We need the removable cover over the battery bay on a drone's back; 120 a year.

Datum: x aft, y right, z up from the body's parting plane. The cover continues the body's outer surface, which on the centreline stands at z 46 at x 127, 70 at x 335 and 56 at x 437.

It rests on a frame whose upper face lies 1.1 mm under that surface. The frame is open inside (138, ±66), (266, ±194), (308, ±194), (308, ±140), (426, ±140). The back skin is cut away 11 mm outside that line. The frame carries M3 inserts at (132.5, ±30), (200, ±135.8), (313.5, ±180), (431.5, ±120) and (431.5, ±40).

The aircraft lands on this cover. Two foam skids, 25 mm wide at y ±36 from x 228 to 404, press 1,150 N each onto 5 mm ribs underneath, x 219 to 372. It lies in full sun.

The cover has to continue a doubly curved surface, seal on an 11 mm ledge and pass a squeeze; the only load it spans is the skids' overhang past their ribs.

I form it from ASA sheet, which stands sun, in a hollow tool with the body's outer surface, so the visible face is the one the tool shapes. At 120 a year a one-sided tool is enough.

The sheet is 1 mm, so it ends flush with the skin beside it. The skids press straight through it onto the ribs: 1,150 ÷ (5 × 144) = 1.6 N/mm². But a skid is 25 mm wide and its rib 5, so the sheet stands out 10 mm on each side under 1,150 ÷ (25 × 176) = 0.26 N/mm². Alone, it would bend at 0.26 × 10² ÷ 2 ÷ (1² ÷ 6) = 78 N/mm² and crease, since ASA yields at about 45. The skids' last 32 mm have no rib under them at all. So I bond a glass-epoxy strip, 25 × 2 mm and 176 long, between each skid and the sheet. The strip sees 20 N/mm² beside the rib and 200 at the rear overhang, and bears over 300. It is laid up over a finished cover, to have the curve: a flat one would have to be sprung down 7 mm at its ends, and would pull the sheet up behind the rib. The two strips weigh 33 g, and the skids stand 2 mm higher on them. They are pieces of their own, so the program draws the sheet alone.

The outline runs 10.6 mm outside the frame's opening. That leaves a 0.4 mm seam and nearly the whole ledge as a seat. The corners are rounded.

Ten 3.4 mm holes, square to the surface, take M3 screws. The lowest corners are cut flat at z 21, so the formed sheet stands on them while its outline is routed. There are only two, ahead of its centre of mass, so a 34 mm block goes under the middle of the rear edge to keep it from tipping. The front edge reaches 135 mm ahead of them and would dip under the cutter, so a 24 mm block goes under its middle too.

The part in CadQuery (millimetres):

```python
"""Top hatch."""

import math
import cadquery as cq

JOINT_Y = 325  # body and wings are formed apart to suit the router's table
SKIN = 1
LEADING = [(0, 25), (21, 39), (42, 63), (70, 94), (110, 135), (172, 200), (235, 255), (286, 285), (325, 299), (400, 318)]
TRAILING = [(0, 640), (60, 636), (115, 623), (190, 597), (260, 582), (325, 581), (400, 587)]
CREST = [(0, 70), (70, 64), (150, 46), (235, 29), (325, 21), (400, 19)]
CREST_X = [(0, 335), (150, 350), (325, 385), (400, 400)]
NOSE_RUN = [(0, 24), (10, 30), (21, 42), (42, 53), (90, 55), (150, 56), (235, 82), (325, 105), (400, 110)]
NOSE_RISE = [(0, 17.5), (21, 20), (50, 19), (150, 15), (325, 15), (400, 14)]
REFLEX = 0.7  # slope at the trailing edge, as a share of the mean slope behind the crest
STATIONS = [JOINT_Y * i / 32 * (0.55 + 0.45 * i / 32) for i in range(33)]  # closer together at the nose
CORNER_R = 2
SEAM = 0.4
HATCH_OPENING = [(138, 66), (266, 194), (308, 194), (308, 140), (426, 140)]
HATCH_LEDGE = 11
HATCH_FOOT = 21
HATCH_SCREWS = [(132.5, 30), (200, 135.8), (313.5, 180), (431.5, 120), (431.5, 40)]
CLEARANCE = {2: 2.4, 2.2: 2.6, 2.5: 2.9, 3: 3.4}
HANDS = (-1, 1)  # left, right


def bends_of(line):
    """Second derivatives of the fair curve through a line's points, level at the centre."""
    ys, vs = zip(*line)
    bend = [0.0] * len(ys)
    for _ in range(40):
        bend[0] = 3 * (vs[1] - vs[0]) / ys[1] ** 2 - bend[1] / 2
        for i in range(1, len(ys) - 1):
            a, b = ys[i] - ys[i - 1], ys[i + 1] - ys[i]
            bend[i] = (6 * ((vs[i + 1] - vs[i]) / b - (vs[i] - vs[i - 1]) / a) - a * bend[i - 1] - b * bend[i + 1]) / (2 * (a + b))
    return bend


BODY_LINES = [(line, bends_of(line)) for line in (LEADING, TRAILING, CREST, CREST_X, NOSE_RUN, NOSE_RISE)]


def fair(line, bend, y):
    y = abs(y)
    i = min(sum(p[0] <= y for p in line), len(line) - 1) - 1
    (y0, v0), (y1, v1) = line[i:i + 2]
    t = (y - y0) / (y1 - y0)
    return v0 + t * (v1 - v0) - t * (1 - t) * (y1 - y0) ** 2 / 6 * ((2 - t) * bend[i] + (1 + t) * bend[i + 1])


def body_row(y):
    return [fair(line, bend, y) for line, bend in BODY_LINES]


def nose_round(share):
    return math.sqrt(1 - (1 - min(max(share, 0), 1)) ** 3)


def back_line(x, front, crest, end, slope):
    """The back of a section: a parabola up to the crest, and a reflexed cubic from there to its end."""
    if x < crest[0]:
        return crest[1] - (crest[1] - front[1]) * ((crest[0] - x) / (crest[0] - front[0])) ** 2
    run = end[0] - crest[0]
    t = (x - crest[0]) / run
    return crest[1] + (end[1] - crest[1]) * t * t * (3 - 2 * t) + slope * run * t * t * (t - 1)


def body_z(x, y):
    """The body's outer face in the mould's frame, on the back."""
    lead, trail, crest, crest_x, run, rise = body_row(y)
    slope = -REFLEX * (crest - SKIN) / (trail - crest_x)
    return nose_round((x - lead) / run) * back_line(x, (lead, rise), (crest_x, crest), (trail, SKIN), slope)


def body_point(x, y, depth):
    """The point of section y that lies depth under the outer face at x."""
    step, lead = 0.0001, body_row(y)[0]
    if x <= lead + step:
        return lead + depth * math.hypot(1, (body_row(y + step)[0] - lead) / step), 0
    z = body_z(x, y)
    along, across = (body_z(x + step, y) - z) / step, (body_z(x, y + step) - z) / step
    shift = depth * math.hypot(1, along, across) / (1 + along * along)
    return x + shift * along, z - shift


def spaced(a, b, count, power=2):
    return [a + (b - a) * (i / count) ** power for i in range(count + 1)]


def curve(points, y):
    return cq.Edge.makeSpline([cq.Vector(x, y, z) for x, z in points], parameters=list(range(len(points))))


def body_edge(y, depth):
    lead, trail = body_row(abs(y))[:2]
    return curve([body_point(x, abs(y), depth) for x in spaced(lead, trail, 34)], y)


def closed(outer, inner):
    """A skin's section from its two faces."""
    return cq.Wire.assembleEdges([
        outer,
        cq.Edge.makeLine(outer.endPoint(), inner.endPoint()),
        inner,
        cq.Edge.makeLine(inner.startPoint(), outer.startPoint()),
    ])


def across():
    return [-y for y in STATIONS[:0:-1]] + STATIONS


def body_shell(outer=0, inner=SKIN):
    return cq.Solid.makeLoft([closed(body_edge(y, outer), body_edge(y, inner)) for y in across()])


def on_body(x, y, depth=0):
    """In the mould's frame, square to the skin, z outward."""
    z = body_z(x, y)
    out = cq.Vector(z - body_z(x + 0.01, y), z - body_z(x, y + 0.01), 0.01).normalized()
    return cq.Plane(origin=cq.Vector(x, y, z) - out * depth, normal=out)


def hatch_screws(depth=0):
    return [on_body(x, hand * y, depth) for x, y in HATCH_SCREWS for hand in HANDS]


def both_sides(half):
    return [(x, -y) for x, y in half] + half[::-1]


def hatch_prism(by, low, high):
    return (
        cq.Workplane("XY", origin=(0, 0, low))
        .polyline(both_sides(HATCH_OPENING)).close()
        .offset2D(by, "intersection")
        .extrude(high - low)
        .edges("|Z").fillet(2 * CORNER_R + by / 2)
    )


# Under each skid a glass-epoxy strip, 25 x 2 and 176 long, is bonded on after trimming
hatch = cq.Workplane(obj=body_shell()).intersect(hatch_prism(HATCH_LEDGE - SEAM, HATCH_FOOT, 80))
for plane in hatch_screws(5):
    hatch = hatch.cut(cq.Workplane(plane).circle(CLEARANCE[3] / 2).extrude(10))

result = hatch
```
